We need the floor that carries a drone's circuit board above its sliding battery. Datum: ground under the craft's centre, y to the tail, z up, in mm.

- Supports below: posts with their tops at z 35.5, at (±11.5, -28.6) and (±17.5, 2). Screws are thread-forming: 1.4 at (±17.5, 2), 1.7 through the board's holes.
- Board: 30 x 79, underside at z 40, holes at (±11.5, -28.6) and (±11.5, 37.5). A thumb presses its switch at (0, 1).
- Battery: 31 wide, top at z 35.2, sliding along y. It pushes forward on a plug 12 x 5.5 that hangs 14 below the board at y -27.25. The plug's two contacts stick out 4.5 towards the tail and come down through the floor with it.
- Arm springs: one leaf per side, 0.25 x 19 x 6, upright along y at x ±17.1, centred on y -22, its foot at z 38.3. It must be held at two lines 16 apart and pushes inward with up to 15 N.
- Room: the shell's inside is 19 from the centre line, narrowing to 16.5 at y 45.

It stays dry. Yearly need: 100,000.

The arm springs push inward from both sides, so I let the two sides largely cancel. Slotted posts hold the leaves, and two cross ribs run from post to post under the board. A small rib in each slot pinches the leaf on the 16 mm lines and leaves its ends free to swing.

The rest is a 1.1 mm ABS plate, moulded in one piece with everything standing square to it. Four 4 mm posts lift the board 3.4 mm off the plate, and a fifth stands under the switch. The front screws pass right through to the posts below; the rear ones bite into the deck.

Side walls 31.2 mm apart guide the battery with 0.1 mm per side. A wall in front of the plug takes the push when the battery goes in. Behind y 32 the plate narrows from 33.6 to 30 mm to stay clear of the shell. It also has eight round holes of 6.4 mm.

CAD program (build123d, mm):

```python
"""Board deck."""

import math
from build123d import *

ADD = Mode.ADD
CUT = Mode.SUBTRACT
SIDES = (-1, 1)  # left, right
WALL = 1.2  # the shell, and the sides of the battery tunnel
THIN = 1.1  # the plate and its ribs
DRAFT = 1.0
PLAY = 0.2
PILOT = 1.35
CLEAR = 1.9
BOSS = 4.0
SMALL_CLEAR = 1.6
SEAM_Z = 41.0
WAIST = 20.4
BUTTON_Y = 1
DECK_POST = (11.5, -28.6)
DECK_NICHE = (17.5, 2)
EYE_TOP = 9.0
FOLDED_SPLAY = 8  # folded arms stand this far off the body's side
ARMS = {
    "front": dict(pivot=(23.4, -22, 33.3), motor=(85, -66, 41), blades=60,
                  plan=[(0, 0, 5.1, 4.8), (4, 0, 5.1, 4.8), (13, -0.6, 5.3, 3.9)], tip=(5.3, 3.9),  # x, centre, half widths low and high
                  back=[(17, 10.7)], belly=[(-8, PLAY), (11, PLAY), (25, -2.8)], pod_floor=-1.0,
                  ramp=(10.2, 13.8), screws=(24, 44, 63)),
    "rear": dict(pivot=(23.4, 47, 12.3), motor=(96, 66, 16), blades=104,
                 plan=[(0, 0, 5.1, 4.8), (4, 0, 5.1, 4.8), (11, 0, 4.3, 2.9)], tip=(4.3, 2.9),
                 back=[(19, 10.7)], belly=[(-8, PLAY), (15, PLAY), (26, -5.3)], pod_floor=-5.5,
                 ramp=(9.4, 17.4), screws=(27, 45, 62)),
}
DETENT_LEAF = (0.25, 19, 6.0)
DETENT_X = 17.5
DETENT_SLOT = 0.8
DETENT_SPAN = 16
DETENT_Z = 5.0
DETENT_GRIP = 0.05
DETENT_LEAD_IN = 0.6
CASE = [(15.5, -24.2, 1.5), (15.5, 67, 1.5)]  # it stands 7 proud of the tail, for thumb and finger
CASE_Z = 21.8
BLADE_CONTACT = (3.0, 4.5, 0.6)
PLUG_GAP = 0.3
DECK_Z, DECK_HALF, DECK_Y, DECK_WALLS = 35.5, 16.8, (-34, 45), [(-21, -3), (6, 32)]
DECK_TAIL = 15  # behind its walls the deck narrows to this half width, clear of the top shell's tapering tail
DECK_RIB_Y = 22  # from here two ribs overlap the walls and carry the board's rear posts
DECK_HOLES = [(x, y) for x in (-6, 6) for y in (-6, 8, 19, 29)]
MAIN_BOARD_AT = (0, 2, 40.0)
BOARD_REAR_SCREW = (11.5, 37.5)
BATTERY_PLUG = (12, 5.5, 14)
BATTERY_PLUG_Y = CASE[0][1] - PLUG_GAP - BATTERY_PLUG[1] / 2


def both(half):
    """A whole outline from its right half."""
    return [*half, *((-p[0], *p[1:]) for p in reversed(half) if p[0])]


def on_side(outline, side):
    return [(side * p[0], *p[1:]) for p in outline]


def oblong(x0, x1, y0, y1, radius=0):
    return [(x0, y0, radius), (x1, y0, radius), (x1, y1, radius), (x0, y1, radius)]


def centred(width, length, x=0, y=0, radius=0):
    return oblong(x - width / 2, x + width / 2, y - length / 2, y + length / 2, radius)


def corners(outline):
    return zip([outline[-1], *outline[:-1]], outline, [*outline[1:], outline[0]])


def inset(outline, by):
    """The outline moved in by so much; a third number in a point is its corner radius."""
    hand = math.copysign(1, sum(a[0] * b[1] - b[0] * a[1] for a, b, _ in corners(outline)))
    moved = []
    for a, b, c in corners(outline):
        u, v = Vector(b[0] - a[0], b[1] - a[1]).normalized(), Vector(c[0] - b[0], c[1] - b[1]).normalized()
        step = Vector(-u.Y - v.Y, u.X + v.X) * (hand * by / (1 + u.dot(v)))
        rest = b[2:]
        if len(b) == 3 and b[2]:
            rest = (max(b[2] - by * hand * math.copysign(1, u.cross(v).Z), 0.2),)
        moved.append((b[0] + step.X, b[1] + step.Y, *rest))
    return moved


def sketch(outline, z=0, on=Plane.XY):
    """A face from corner points (x, y, radius)."""
    bends = []
    for a, b, c in corners(outline):
        at = Vector(b[0], b[1], z)
        u, v = (Vector(a[0], a[1], z) - at).normalized(), (Vector(c[0], c[1], z) - at).normalized()
        reach = (b[2] if len(b) > 2 else 0) / math.tan(math.radians(u.get_angle(v) / 2))
        bends.append((at + u * reach, at + v * reach, -u if reach > 1e-6 else None))
    edges = []
    for _, (start, end, way), following in corners(bends):
        edges += [Edge.make_tangent_arc(start, way, end)] if way else []
        edges.append(Edge.make_line(end, following[0]))
    return on * Face(Wire(edges))


def lean(height, draft=DRAFT):
    return abs(height) * math.tan(math.radians(draft))


def pad(outline, z0, z1, draft=DRAFT, mode=ADD, on=Plane.XY):
    """An outline at z0, drawn to z1; it narrows on the way by the draft."""
    return loft([sketch(outline, z0, on), sketch(inset(outline, lean(z1 - z0, draft)), z1, on)], ruled=True, mode=mode)


def turned(profile, x=0, y=0, mode=ADD, on=Plane.XY):
    """A profile (radius, z) revolved about an upright through x, y."""
    place = Plane(on.from_local_coords((x, y, 0)), x_dir=on.x_dir, z_dir=on.z_dir)
    return revolve(place * sketch(profile, on=Plane.XZ), Axis(place.origin, place.z_dir), mode=mode)


def post(x, y, d, z0, z1, draft=DRAFT, mode=ADD, on=Plane.XY):
    """A round post or hole, d across at z0; it narrows towards z1 by the draft."""
    return turned([(0, z0), (d / 2, z0), (d / 2 - lean(z1 - z0, draft), z1), (0, z1)], x, y, mode, on)


def pilot(x, y, d, z0, z1, mode=CUT):
    """A cored hole for a thread-forming screw, with a lead-in at z0."""
    way = math.copysign(0.25, z1 - z0)
    turned([(0, z0), (d / 2 + abs(way), z0), (d / 2, z0 + way), (d / 2 - lean(z1 - z0, 0.55) * (abs(z1 - z0) > 6), z1), (0, z1)], x, y, mode)


for kind, arm in ARMS.items():
    run = Vector(arm["motor"][:2]) - Vector(arm["pivot"][:2])
    arm["length"], arm["seat"] = run.length, arm["motor"][2] - arm["pivot"][2]
    arm["heading"] = math.degrees(math.atan2(run.Y, run.X))
    arm["way"] = 1 if kind == "front" else -1  # the right arm folds this way about z
    arm["fold"] = 90 - FOLDED_SPLAY - arm["way"] * arm["heading"]


def detent_holder(side, kind, z0):
    """Two slotted posts that take the ends of a detent leaf. A rib pinches it on the line of each mouth, about which its end is free to swing."""
    (_, y, ledge), (thick, length, _) = ARMS[kind]["pivot"], DETENT_LEAF
    floor, top, seat, back = ledge + DETENT_Z, ledge + EYE_TOP, DETENT_X - DETENT_SLOT / 2, DETENT_X + DETENT_SLOT / 2
    for end in SIDES:
        mouth, tip, crest = y + end * DETENT_SPAN / 2, y + end * (length / 2 + 0.1), seat + thick - DETENT_GRIP
        pad(on_side(oblong(DETENT_X - 1.55, DETENT_X + 1.35, mouth, y + end * (length / 2 + 1.3)), side), top, z0, -0.5)
        pad(on_side(oblong(seat, back, mouth - end, tip), side), floor, top + 1, -0.5, CUT)
        loft([sketch(on_side(oblong(seat - lead_in, back, mouth - end, tip), side), z) for z, lead_in in ((top - 1, 0), (top, DETENT_LEAD_IN))], ruled=True, mode=CUT)
        pad(on_side([(crest, mouth), (back + 0.1, mouth), (back + 0.1, mouth + end), (crest, mouth + end * 0.3)], side), floor, top - 1.5, 0)


top, board_z = DECK_Z + THIN, MAIN_BOARD_AT[2]
front = ARMS["front"]["pivot"]
with BuildPart() as deck:
    pad(both([(DECK_HALF, DECK_Y[0], 1.0), (DECK_HALF, DECK_WALLS[1][1], 0), (DECK_TAIL, DECK_Y[1], 1.0)]), DECK_Z, top, 0)
    for side in SIDES:
        for y0, y1 in DECK_WALLS:  # sides of the battery tunnel
            pad(on_side(oblong(DECK_HALF - WALL, DECK_HALF, y0, y1), side), DECK_Z, CASE_Z + 5, 0.55)
        pad(on_side(oblong(DECK_HALF - 2, WAIST - WALL - lean(SEAM_Z - DECK_Z) - PLAY, DECK_NICHE[1] - 2.8, DECK_NICHE[1] + 2.8, 0.5), side), DECK_Z, top, 0)
        post(side * DECK_NICHE[0], DECK_NICHE[1], SMALL_CLEAR, DECK_Z, top, 0, CUT)
        pad(on_side(oblong(DECK_NICHE[0], WAIST, DECK_NICHE[1] - SMALL_CLEAR / 2, DECK_NICHE[1] + SMALL_CLEAR / 2), side), DECK_Z, top, 0, CUT)
        detent_holder(side, "front", DECK_Z)
        post(side * DECK_POST[0], DECK_POST[1], BOSS, board_z, top, -DRAFT)
        post(side * DECK_POST[0], DECK_POST[1], CLEAR, DECK_Z, board_z, 0, CUT)
        post(side * BOARD_REAR_SCREW[0], BOARD_REAR_SCREW[1], BOSS, board_z, top, -DRAFT)
        pad(on_side(oblong(BOARD_REAR_SCREW[0] - THIN / 2, BOARD_REAR_SCREW[0] + THIN / 2, DECK_RIB_Y, BOARD_REAR_SCREW[1]), side), board_z - 0.5, top, -DRAFT)
        pilot(side * BOARD_REAR_SCREW[0], BOARD_REAR_SCREW[1], PILOT, board_z, DECK_Z)
    for end in SIDES:  # cross ribs from detent post to detent post
        pad(centred(2 * (DETENT_X - 1), THIN, 0, front[1] + end * (DETENT_SPAN / 2 + 1.7)), board_z - 0.5, top, -DRAFT)
    post(0, BUTTON_Y, 2.4, board_z, top, -DRAFT)  # under the power switch
    back = BATTERY_PLUG_Y - BATTERY_PLUG[1] / 2 - PLAY / 2
    pad(oblong(-BATTERY_PLUG[0] / 2, BATTERY_PLUG[0] / 2, back - 1.4, back), DECK_Z, board_z - BATTERY_PLUG[2], 0.6)  # backs the battery plug
    pad(oblong(-BATTERY_PLUG[0] / 2 - 0.3, BATTERY_PLUG[0] / 2 + 0.3, back, back + BATTERY_PLUG[1] + BLADE_CONTACT[1] + 0.6), DECK_Z, top, 0, CUT)
    with Locations(*((x, y, top) for x, y in DECK_HOLES)):
        Hole(3.2, THIN)

result = deck.part
```
